This piece closes the belt drive and cable couplers on the outer side of a classroom robot's shoulder, so that no finger gets in, and it comes off for service; 60 are needed a year. It seats on a flat aluminium face 126 mm wide that starts at the foot and ends in a half circle of 63 mm radius about a point 183 mm up; measured from this face, the cables stand out 41 mm and a coupler hood 110 mm wide stands out 34 mm at its edges and 36 mm further in, between heights of 71 and 113 mm. Ribs behind both edges of the face, up to 151 mm, bar screws from the rear, and at the foot an ear of the platform, 15 mm thick, juts out 12.7 mm on one side, from 42.5 mm off the middle to beyond the edge.

Sixty a year do not pay for a mould, so the cover is sintered in nylon and painted white. It is a shell with 2.5 mm walls that follows the face's outline, with a closed floor and an open back.

It stands 45 mm off the face, which leaves 42.5 mm inside for cables that need 41. The front edges slope in by 9 mm over the last 20 mm. Inside that slope the hood's corners still have about 1 mm.

Along the ribs screws cannot come from behind, so all five M3 screws go in from the front. Each sits at the bottom of a 6.5 mm channel, open to the front and to the cover's edge, on a foot 4 mm thick. The channels let head and driver reach the foot without long screws, and keep the shell closed round them.

A notch 13.7 mm deep and 15.5 mm high at one lower corner clears the platform's ear.

CAD program (build123d, mm):

```python
"""Shoulder cover. The face that it seats on lies at x = 73, with its foot at z = 0 and its middle at y = 0; the cover's front looks toward +x."""

import math
from dataclasses import dataclass, replace
from functools import cache
from build123d import *

J1_TO_J2 = 177
SPIGOT_PLAY = 0.08
MILLED_PLAY = 0.15
LARGEST_BORED = 100
FIT_SHARE = 0.0004
HEAD_SINK = 0.4
PITCH = {3: 0.5, 4: 0.7, 5: 0.8, 6: 1, 8: 1.25}
CLEARANCE = {3: 3.4, 4: 4.5, 5: 5.5, 6: 6.6, 8: 9}
COUNTERBORE = {3: 6.2, 4: 7.6, 5: 9.2, 6: 10.6, 8: 14}
WASHER = {4: (9, 0.8), 5: (10, 1)}  # captive under the heads that bear on slots
STOCK_LENGTHS = (6, 8, 10, 12, 14, 16, 20, 25, 30, 35, 40, 45, 50)
INSERT_D, INSERT_LENGTH, INSERT_BOSS = 4, 6, 8
BOTTOM = (Align.CENTER, Align.CENTER, Align.MIN)
TOP = (Align.CENTER, Align.CENTER, Align.MAX)
RUN_RISE = 6.5


@dataclass(frozen=True)
class Belt:
    """An HTD belt profile."""
    pitch: float
    width: float
    cord: float  # from the pulley's rim to the pitch line
    back: float
    tooth_r: float
    tooth_h: float
    flange: float
    hub: float
    set_screw: int

    def pitch_d(self, teeth):
        return teeth * self.pitch / math.pi

    def rim_d(self, teeth):
        return self.pitch_d(teeth) - 2 * self.cord

    @property
    def pulley_w(self):
        return self.width + 1 + 2 * self.flange


HTD5 = Belt(pitch=5, width=9, cord=0.57, back=1.7, tooth_r=1.5, tooth_h=2.1, flange=1.5, hub=8, set_screw=4)
FLANGE_RISE = 2


@dataclass(frozen=True)
class Motor:
    """An AC servo motor with its encoder and brake; the flange face is z = 0, the sockets face +x."""
    name: str
    watts: int
    amps: float
    frame: float
    length: float
    brake: bool
    grams: int
    pilot: float = 30
    bolt_circle: float = 46
    thread: int = 4
    flange_t: float = 5
    flat: float = 26
    shaft_d: float = 8
    shaft_l: float = 25
    plate_t: float = 5
    pulley_teeth: int = 24
    plug_back: float = 34
    towers: tuple = ()  # raised sockets: distance behind the flange, length, height

    rotor_d = property(lambda m: m.frame / 2)
    rotor_end = property(lambda m: m.length - ENCODER_CAP - 0.6 * m.frame * m.brake - 6)
    rotor_grams = property(lambda m: 0.00785 * math.pi / 4 * (m.rotor_d**2 * (m.rotor_end - ROTOR_START) + m.shaft_d**2 * (m.shaft_l + m.length - m.rotor_end)))

    @property
    def torque(self):
        return self.watts / (3000 * math.pi / 30)


FRAME_60 = dict(frame=60, pilot=50, bolt_circle=70, thread=5, flange_t=6, flat=38, shaft_d=14, shaft_l=30, plate_t=6, pulley_teeth=20)
BASE_MOTOR = Motor("Base motor", 200, 1.6, length=70, brake=False, grams=800, **FRAME_60)
SHOULDER_MOTOR = Motor("Shoulder motor", 200, 1.6, length=110, brake=True, grams=1400, plug_back=99, **FRAME_60)
ENCODER_CAP = 18
ROTOR_START = 10
TENSION_TRAVEL = 2.5


@dataclass(frozen=True)
class MotorPlate:
    """A plate that a spring scale pulls along its x to tension the belt."""
    name: str
    length: float
    width: float
    slots_x: tuple
    slots_y: float
    thread: int
    slotted: bool = True


@dataclass(frozen=True)
class Joint:
    """A cartridge round a hat-type strain wave unit. Its output face is z = 0, its pulley lies toward -z, its zero marks face +x."""
    name: str
    housing_d: float
    flange_d: float
    length: float  # output face to mounting face
    size: int
    ring: tuple  # outside, bolt circle, height, holes
    spline: tuple  # outside, bolt circle, height above the ring, holes
    bare: int  # the direction in which ribs or the cable slot leave no room for the link's screws
    thread: int
    grams: int
    rating: tuple  # the reducer's rated and peak torque
    web: float
    floor: float
    sink: float
    spigot_d: float
    pilot_d: float
    pilot_h: float
    bearing: str
    bore: float
    guard_bearing: str  # in the pulley; it carries the guard tube's far end
    belt: Belt
    belt_length: int
    belt_z: float
    teeth: int
    motor: Motor
    guard_out: float = 0.5  # how far the guard tube stands out of the pulley
    ring_room: float = 0  # more play in the housing, for the wider H6 of a large ring

    number = property(lambda j: int(j.name[1]))
    guard_d = property(lambda j: BEARINGS[j.guard_bearing][0])
    guard_wall = property(lambda j: 1.5 if j.guard_d > 20 else 1)
    shaft_d = property(lambda j: BEARINGS[j.bearing][0])
    bearing_d = property(lambda j: BEARINGS[j.bearing][1])
    seat_d = property(lambda j: j.bearing_d - SEAT_GRIP[j.bearing])
    spigot_play = property(lambda j: SPIGOT_PLAY if j.spigot_d <= LARGEST_BORED else MILLED_PLAY)
    fit_room = property(lambda j: round(j.ring[0] * FIT_SHARE, 2))  # more play on the larger links' pilots
    bearing_w = property(lambda j: BEARINGS[j.bearing][2])
    seal_d = property(lambda j: SEALS[j.shaft_d][0])
    seal_w = property(lambda j: SEALS[j.shaft_d][1])
    cup_d = property(lambda j: round(j.size * 2.54, 1))
    ring_top = property(lambda j: -j.web - j.spline[2])
    ring_seat = property(lambda j: j.ring_top - j.ring[2])
    flange_t = property(lambda j: -j.ring_top - j.thread - 1)
    housing_top = property(lambda j: -j.flange_t - 1)
    is_drum = property(lambda j: j.length + j.ring_seat > j.floor)
    oring_bore = property(lambda j: j.ring[1] - j.thread - 6)
    face_oring_bore = property(lambda j: math.floor(j.spline[1] - CLEARANCE[j.thread] - 1.6) - 2 * FACE_ORING_CORD)
    front_seat = property(lambda j: -FRONT_BEARING_Z - j.bearing_w)
    rear_top = property(lambda j: j.floor - j.length - ORING_ROOM)
    rear_seat = property(lambda j: j.rear_top - j.bearing_w)
    housing_end = property(lambda j: j.rear_seat - SEAL_GAP - j.seal_w)
    boss_d = property(lambda j: j.bearing_d + 5)
    wave_top = property(lambda j: -j.web - 2)
    wave_seat = property(lambda j: j.wave_top - j.spline[2] / 2)
    hub_top = property(lambda j: j.belt_z + j.belt.pulley_w / 2 + j.belt.hub)
    pulley_end = property(lambda j: j.belt_z - j.belt.pulley_w / 2)
    shaft_end = property(lambda j: j.pulley_end + BEARINGS[j.guard_bearing][2] + PULLEY_WEB + 0.2)
    guard_end = property(lambda j: j.pulley_end - j.guard_out)
    guard_length = property(lambda j: j.pilot_h - j.guard_end)
    pulley_bore = property(lambda j: j.shaft_d - 1)
    passage_d = property(lambda j: max(round(j.belt.rim_d(j.teeth)) + 2 * FLANGE_RISE, j.boss_d) + 2)
    belt_ratio = property(lambda j: j.teeth / j.motor.pulley_teeth)

    @property
    def centres(self):
        """The motor's distance from the axis, from the stock belt's length."""
        large, small = self.belt.pitch_d(self.teeth), self.belt.pitch_d(self.motor.pulley_teeth)
        straight = self.belt_length - math.pi * (large + small) / 2
        return round((straight + math.sqrt(straight**2 - 2 * (large - small) ** 2)) / 4, 1)


BEARINGS = {"6701": (12, 18, 4), "6704": (20, 27, 4), "6705": (25, 32, 4), "6803": (17, 26, 5), "6804": (20, 32, 7), "6805": (25, 37, 7), "6806": (30, 42, 7), "6807": (35, 47, 7)}
SEAT_GRIP = {"6803": 0.01, "6804": 0.01, "6805": 0.015, "6806": 0.02, "6807": 0.02}
SEALS = {16: (30, 7), 17: (23, 3), 20: (28, 4), 25: (33, 4), 30: (37, 4), 35: (42, 4)}
ORING_ROOM = 1.15
SEAL_GAP = 0.85
FACE_ORING_CORD = 1
FRONT_BEARING_Z = 2
PULLEY_WEB = 0.8
J1 = Joint("J1", housing_d=154, flange_d=154, length=67, size=32, ring=(142, 132, 24, 12), spline=(110, 100, 20, 16), bare=0, thread=5, grams=2940, rating=(178, 433),
           web=10, floor=13, sink=11.5, spigot_d=150, pilot_d=80, pilot_h=6, bearing="6807", bore=29, guard_bearing="6705",
           belt=HTD5, belt_length=270, belt_z=-86.5, teeth=32, motor=BASE_MOTOR, ring_room=0.02)
J2 = Joint("J2", housing_d=116, flange_d=116, length=116, size=25, ring=(110, 102, 21, 12), spline=(85, 77, 16, 16), bare=90, thread=4, grams=1310, rating=(87, 204),
           web=10, floor=13, sink=3, spigot_d=112, pilot_d=60, pilot_h=6, bearing="6807", bore=29, guard_bearing="6705",
           belt=HTD5, belt_length=340, belt_z=-137.5, teeth=32, motor=SHOULDER_MOTOR, guard_out=11.5)
SHOULDER_MOTOR_PLATE = MotorPlate("Shoulder motor plate", 70, 90, (-18, 18), 38, 5)


@dataclass(frozen=True)
class Stop:
    """A hard stop: a sleeve on a cap screw."""
    name: str
    d: float
    height: float
    thread: int


BASE_DOG = Stop("J1 stop dog", 16, 36, 6)
SHOULDER_PIN = Stop("J2 stop pin", 12, 10, 5)
J1_STOP_R = 96
J1_DOG_ANGLE = 37
EAR_R, EAR_NOTCH = 9, 23


def polar(r, angle):
    return r * math.cos(math.radians(angle)), r * math.sin(math.radians(angle))


@dataclass(frozen=True)
class Fork:
    """A link that stands on a roll joint and carries a pitch joint: platform, upright, two ribs and a cover. Its origin is the roll joint's output."""
    name: str
    roll: Joint
    pitch: Joint
    height: float
    half: float
    left: float
    platform_t: float
    inner: float  # x of the upright's two faces
    outer: float
    rib_t: float
    rib_arc: tuple  # toe, a point on the way, top
    cover_face: float
    cover_bevel: tuple  # along x, across
    mark: tuple  # the way that the pitch joint's zero marks face
    dog: Stop
    dog_at: tuple
    plate: MotorPlate
    thread: int
    screws_y: tuple
    dowel_y: float
    rib_thread: int
    rib_screws_x: tuple
    rib_screws_z: tuple
    cover_screws: tuple  # y, z
    hood_screw: tuple  # y, z
    row_z: float  # where the couplers lie on the hood
    bight_x: float  # how far the cables' slack hangs out in the cover
    earth_y: float
    pin: Stop = None
    pin_at: tuple = ()
    side_hole: tuple = ()
    slotted_cover: bool = False
    crown_rise: float = 0

    run_z = property(lambda f: f.platform_t + RUN_RISE)
    crown_z = property(lambda f: f.height + f.crown_rise)
    output_x = property(lambda f: f.inner + f.pitch.sink - f.pitch.length)
    middle_x = property(lambda f: (f.inner + f.outer) / 2)
    rib_y = property(lambda f: f.half - f.rib_t / 2)
    motor_z = property(lambda f: f.height - f.pitch.centres)
    motor_x = property(lambda f: f.outer - f.pitch.motor.plate_t)
    pocket_l = property(lambda f: f.plate.length + 2 * TENSION_TRAVEL + 1)
    deck_under = property(lambda f: f.output_x - f.pitch.guard_end - 1)
    deck = property(lambda f: f.deck_under + HOOD_WALL)


SHOULDER = Fork("Shoulder", J1, J2, J1_TO_J2, half=63, left=-87, platform_t=15, inner=57, outer=73, rib_t=10, rib_arc=(19.5, (19, 72.5), (48, 151)),
                cover_face=118, cover_bevel=(20, 9), mark=(0, -1, 0), dog=BASE_DOG, dog_at=polar(J1_STOP_R, J1_DOG_ANGLE),
                plate=SHOULDER_MOTOR_PLATE, thread=6, screws_y=(26, 48), dowel_y=37, rib_thread=4, rib_screws_x=(-30, 28), rib_screws_z=(45, 118),
                cover_screws=((-59, 6), (59, 27), (-59, 142), (59, 142), (0, J1_TO_J2 + 65)), hood_screw=(36, 124), row_z=92, bight_x=111, earth_y=-44,
                pin=SHOULDER_PIN, pin_at=(22, 59.5), side_hole=(50, 100), slotted_cover=True, crown_rise=6)
COVER_SLOT_W = 6.5
COVER_WALL = 2.5
COVER_FOOT = 4
HOOD_WALL = 1.6
UP = (0, 0, 1)
DOWN = (0, 0, -1)
RIGHT = (1, 0, 0)
LEFT = (-1, 0, 0)
BACK = (0, 1, 0)


def seat(origin, z_dir=UP, x_dir=None):
    return Plane(origin, x_dir=x_dir or (BACK if z_dir[0] else RIGHT), z_dir=z_dir).location


@dataclass
class Screws:
    """Like screws: their thread, the places that their heads bear on (z points to the head), and the thickness that they clamp."""
    d: int
    spots: list
    grip: float
    kind: str = "ISO4762"
    bite: float = 1.5

    washer_t = property(lambda s: WASHER[s.d][1] if s.kind == "ISO10644" else 0)
    length = property(lambda s: next(n for n in STOCK_LENGTHS if n >= s.washer_t + s.grip + s.bite * s.d - 0.01))
    tap_depth = property(lambda s: math.ceil(2 * (s.length - s.washer_t - s.grip + 1.5 * PITCH[s.d])) / 2)
    name = property(lambda s: f"{dict(ISO4762='Cap', ISO7380='Button', ISO10644='Washer')[s.kind]} screw M{s.d}x{s.length}")

    def at(self, place):
        return replace(self, spots=[place * spot for spot in self.spots])


def screws(d, points, way, grip, **more):
    """Heads on the face at these points."""
    return Screws(d, [seat(p, way) for p in points], grip, **more)


def sunk_screws(d, points, way, through, **more):
    """Heads counterbored into the face at these points."""
    depth = d + HEAD_SINK
    return Screws(d, [seat(p, way) * Location((0, 0, -depth)) for p in points], through - depth, **more)


def fork_cover_screws(f):
    if f.slotted_cover:
        return screws(3, [(f.outer + COVER_FOOT, y, z) for y, z in f.cover_screws], RIGHT, COVER_FOOT)
    return sunk_screws(3, [(f.inner, y, z) for y, z in f.cover_screws], LEFT, f.outer - f.inner, bite=1.3)


def clearance_holes(pattern, sunk=False):
    with Locations(*pattern.spots):
        Cylinder(CLEARANCE[pattern.d] / 2, pattern.grip, align=TOP, mode=Mode.SUBTRACT)
        if sunk:
            Cylinder(COUNTERBORE[pattern.d] / 2, pattern.d + HEAD_SINK, align=BOTTOM, mode=Mode.SUBTRACT)


def has_ear(f):
    return f.dog_at[0] > f.outer


def cover_body(f, wall):
    """A pitch cover's outside, or with a wall the room in it."""
    half, face, (along, across) = f.half - wall, f.cover_face - wall, f.cover_bevel
    slope = math.atan2(across, along)
    side_end = f.cover_face - along - wall * math.tan(slope / 2)
    face_half = half - (face - side_end) * math.tan(slope)
    with BuildPart() as part:
        with BuildSketch(Plane.XY.offset(f.crown_z)) as crown:
            Polygon((f.outer, 0), (face, 0), (face, face_half), (side_end, half), (f.outer, half), align=None)
        revolve(crown.sketch, Axis((0, 0, f.crown_z), RIGHT), 180)
        extrude(part.faces().filter_by(Plane.XY), amount=f.crown_z - wall, dir=DOWN)
    return part.part


def pitch_cover(f):
    outside = cover_body(f, 0)
    room = cover_body(f, COVER_WALL)
    depth = f.cover_face - f.outer
    with BuildPart() as part:
        add(outside)
        add(room, mode=Mode.SUBTRACT)
        spots = [seat((f.outer, y, z), RIGHT, UP if z > f.height else (0, math.copysign(1, y), 0)) for y, z in f.cover_screws]
        if f.slotted_cover:
            with BuildPart():
                with BuildSketch(*[Plane(spot) for spot in spots]):
                    SlotCenterPoint((5, 0), (0, 0), COVER_SLOT_W + 4)
                extrude(amount=depth)
                add(outside, mode=Mode.INTERSECT)
            with BuildSketch(*[Plane(spot).offset(COVER_FOOT) for spot in spots]):
                SlotCenterPoint((5, 0), (0, 0), COVER_SLOT_W)
            extrude(amount=depth, mode=Mode.SUBTRACT)
            clearance_holes(fork_cover_screws(f))
        else:
            with Locations(*spots):
                Cylinder(INSERT_BOSS / 2, depth - 1, align=BOTTOM)
                Cylinder(INSERT_D / 2, INSERT_LENGTH + 3, align=BOTTOM, mode=Mode.SUBTRACT)
        if has_ear(f):
            with Locations((f.outer, f.half, 0)):
                Box(f.dog_at[0] + EAR_R + 1 - f.outer, EAR_NOTCH, f.platform_t + 0.5, align=(Align.MIN, Align.MAX, Align.MIN), mode=Mode.SUBTRACT)
    return part.part


@cache
def make_shoulder_cover():
    return pitch_cover(SHOULDER)


result = make_shoulder_cover()
```
